The shaft takes a servo's torque from the last pinion to the user's horn: 3.92 N m at stall, with 157 N sideways at the horn. z = 0 is the upper face of the lower bearing.

Bearings: 4 mm bore from -4 to 0; 7 mm bore from 12.5 to 16. The pinion stands 9 mm away, with 11 teeth, module 0.5, 25 degrees, shift +0.4, and reaches from 6.8 to 12.3; the ratio is 11:25. Two 13.2 mm wheels on the pinion's axis fill 1.1 to 1.8 and 3.6 to 6.8. The housing round the shaft has a radius of 6.7 mm.

An O-ring, 7 x 1 mm, sits at z = 17.1 in a groove 8.75 mm across. The cover has a 6.2 mm hole from 18.25 to 18.6. Above it goes a standard horn: 25 teeth on 5.9 mm, M3 screw, tip at 22.2. A magnet holder with a 2.5 mm bore is pressed on below, from -4.3 down. Water reaches the seal.

Gear and shaft are one piece of 16MnCr5: turned, spline milled, gear hobbed, case-hardened up to the spline and ground. The tooth force is 3.92 / 0.00625 = 627 N. On a 5.2 mm face that gives about 800 MPa at the root with a form factor of 0.3, so soft steel is out. A shift of -0.4 matches the pinion and keeps the gear at 13.1 mm, 0.15 mm from the housing.

Below the gear the shaft is only 4.5 mm thick, because the neighbouring wheels pass 0.15 mm away. No output torque runs through that length. Above, the spline round its M3 thread sees about 150 MPa in shear.

The seal's track is ground to 6.97 mm, which leaves room for nickel while the 7 mm bearing still slides over it. A cone down to 6.5 mm leads the O-ring on. An 8.2 mm collar stops 0.1 mm short of the upper bearing, as end play.

The model, in CadQuery:

```python
"""Output shaft. Here z counts from the bottom face of the servo's case: the brief's z = 0 is z = 22.5."""

import math
import cadquery as cq

LEAD_IN = 0.3
STAGE_5 = (0.5, 11, 25, 0.4)
PRESSURE_ANGLE = 25
WHEEL_BACKLASH = 0.03
LAST_WHEELS_BACKLASH = 0.01


def wheel_of(stage, backlash=WHEEL_BACKLASH):
    return dict(module=stage[0], teeth=stage[2], shift=-stage[3], addendum=1, backlash=backlash)


def tip_d(gear):
    return gear["module"] * (gear["teeth"] + 2 * gear["shift"] + 2 * gear["addendum"])


def root_d(gear):
    return gear["module"] * (gear["teeth"] + 2 * gear["shift"] - 2.5)


CEILING_Z = 35
END_PLAY = 0.1
GEAR_Z = 29.5
GEAR_T = 5.2
PRESS = 0.02
OUTPUT_GEAR = wheel_of(STAGE_5, LAST_WHEELS_BACKLASH)
SPLINE_TEETH, SPLINE_D, SPLINE_ROOT_D, SPLINE_ANGLE = 25, 5.9, 5.3, 90
SPLINE_Z, TIP_Z, TIP_CHAMFER = 40.9, 44.7, 0.35
HORN_THREAD, HORN_TAP_DEPTH, HORN_DRILL_DEPTH = 3, 6.5, 8
UPPER_BEARING = (7, 14, 3.5)
UPPER_BEARING_Z = CEILING_Z
LOWER_BEARING = (4, 11, 4)
LOWER_BEARING_Z = 18.5
COLLET_D, STUB_D, STUB_FILLET = 8.2, 4.5, 0.3
COLLET_Z = UPPER_BEARING_Z - END_PLAY
TRACK_TOP, SEAL_LEAD_D, SEAL_LEAD_TOP = 40.1, 6.5, 40.5
TRACK_D, TRACK_Z = 6.97, UPPER_BEARING_Z + UPPER_BEARING[2]  # the ring's track leaves room for its nickel, so that the bearing passes over it
HOLDER_BORE = 2.5
HOLDER_TOP = 18.2
SHAFT_END_Z = 16.3


def polar(radius, angle):
    return radius * math.cos(angle), radius * math.sin(angle)


def half_tooth(gear, radius):
    """Half the angle that an involute tooth covers at a radius."""
    module, teeth, pressure = gear["module"], gear["teeth"], math.radians(PRESSURE_ANGLE)
    roll = math.acos(min(module * teeth / 2 * math.cos(pressure) / radius, 1))
    thick = module * (math.pi / 2 + 2 * gear["shift"] * math.tan(pressure)) - gear["backlash"]
    return thick / (module * teeth) + math.tan(pressure) - pressure - math.tan(roll) + roll


def gear_outline(gear, outside_d=None):
    """Involute spur teeth with rounded roots, the first on +x."""
    teeth, tip, root = gear["teeth"], (outside_d or tip_d(gear)) / 2, root_d(gear) / 2
    foot = max(root + gear["module"] / 4, gear["module"] * teeth / 2 * math.cos(math.radians(PRESSURE_ANGLE)))
    middle, pitch = (foot + tip) / 2, 2 * math.pi / teeth
    at_foot, at_middle, at_tip = [half_tooth(gear, r) for r in (foot, middle, tip)]
    outline = cq.Workplane("XY").moveTo(*polar(foot, -at_foot))
    for k in range(teeth):
        angle = k * pitch
        outline = (
            outline.threePointArc(polar(middle, angle - at_middle), polar(tip, angle - at_tip))
            .threePointArc(polar(tip, angle), polar(tip, angle + at_tip))
            .threePointArc(polar(middle, angle + at_middle), polar(foot, angle + at_foot))
            .threePointArc(polar(root, angle + pitch / 2), polar(foot, angle + pitch - at_foot))
        )
    return outline.close()


def half_section(points):
    """Half the section of a turned piece, as (radius, z)."""
    return cq.Workplane("XZ").polyline(points).close()


def drilled(d, depth):
    """A blind hole down from z = 0, with the drill's point."""
    point = d / 2 / math.tan(math.radians(59))
    return half_section([(0, 0), (d / 2, 0), (d / 2, -depth), (0, -depth - point)]).revolve(360, (0, 0, 0), (0, 1, 0))


def tapped(d, pitch, tap_depth, drill_depth):
    return drilled(d - pitch, drill_depth).union(cq.Workplane("XY").circle(d / 2).extrude(-tap_depth))


def rim(body, z, d):
    """The round edge of a diameter about the axis at z."""
    return body.edges("%CIRCLE").filter(lambda e: abs(e.radius() - d / 2) < 1e-4 and abs(e.Center().z - z) < 1e-4)


def spline_corners():
    """V-shaped serrations; their flanks run on past the blank and meet there."""
    half_pitch, flank = math.pi / SPLINE_TEETH, math.radians(SPLINE_ANGLE / 2)
    crest = SPLINE_ROOT_D / 2 * math.sin(flank) / math.sin(flank - half_pitch)
    return [polar(SPLINE_ROOT_D / 2 if k % 2 else crest, k * half_pitch) for k in range(2 * SPLINE_TEETH)]


def cut_teeth(gear, low, top):
    """The gaps between the teeth, from one level to another."""
    past = tip_d(gear) + 0.04
    disc = cq.Workplane("XY").circle(past).extrude(top - low)
    return disc.cut(gear_outline(gear, past).extrude(top - low)).translate((0, 0, low))


def output_shaft_section():
    spline, gear, upper, lower, nose = SPLINE_D / 2, tip_d(OUTPUT_GEAR) / 2, UPPER_BEARING[0] / 2, LOWER_BEARING[0] / 2, (HOLDER_BORE + PRESS) / 2
    seat, gear_top = LOWER_BEARING_Z + LOWER_BEARING[2], GEAR_Z + GEAR_T
    return [(0, SHAFT_END_Z), (nose - LEAD_IN, SHAFT_END_Z), (nose, SHAFT_END_Z + LEAD_IN), (nose, HOLDER_TOP), (lower - 0.1, HOLDER_TOP), (lower, HOLDER_TOP + 0.2),
            (lower, seat), (STUB_D / 2, seat), (STUB_D / 2, GEAR_Z), (gear, GEAR_Z), (gear, gear_top), (COLLET_D / 2, gear_top),
            (COLLET_D / 2, COLLET_Z), (upper, COLLET_Z), (upper, TRACK_Z), (TRACK_D / 2, TRACK_Z), (TRACK_D / 2, TRACK_TOP), (SEAL_LEAD_D / 2, SEAL_LEAD_TOP), (spline, SEAL_LEAD_TOP),
            (spline, TIP_Z - TIP_CHAMFER), (spline - TIP_CHAMFER, TIP_Z), (0, TIP_Z)]


shaft = half_section(output_shaft_section()).revolve(360, (0, 0, 0), (0, 1, 0))
shaft = rim(shaft, GEAR_Z, STUB_D).fillet(STUB_FILLET)
shaft = shaft.cut(cut_teeth(OUTPUT_GEAR, GEAR_Z, GEAR_Z + GEAR_T))

serrations = (
    cq.Workplane("XY", origin=(0, 0, SPLINE_Z))
    .circle(SPLINE_D)
    .polyline(spline_corners())
    .close()
    .extrude(TIP_Z - SPLINE_Z)
)
shaft = shaft.cut(serrations)

shaft = shaft.cut(tapped(HORN_THREAD, 0.5, HORN_TAP_DEPTH, HORN_DRILL_DEPTH).translate((0, 0, TIP_Z)))
shaft = rim(shaft, TIP_Z, HORN_THREAD).chamfer(0.2)

result = shaft
```
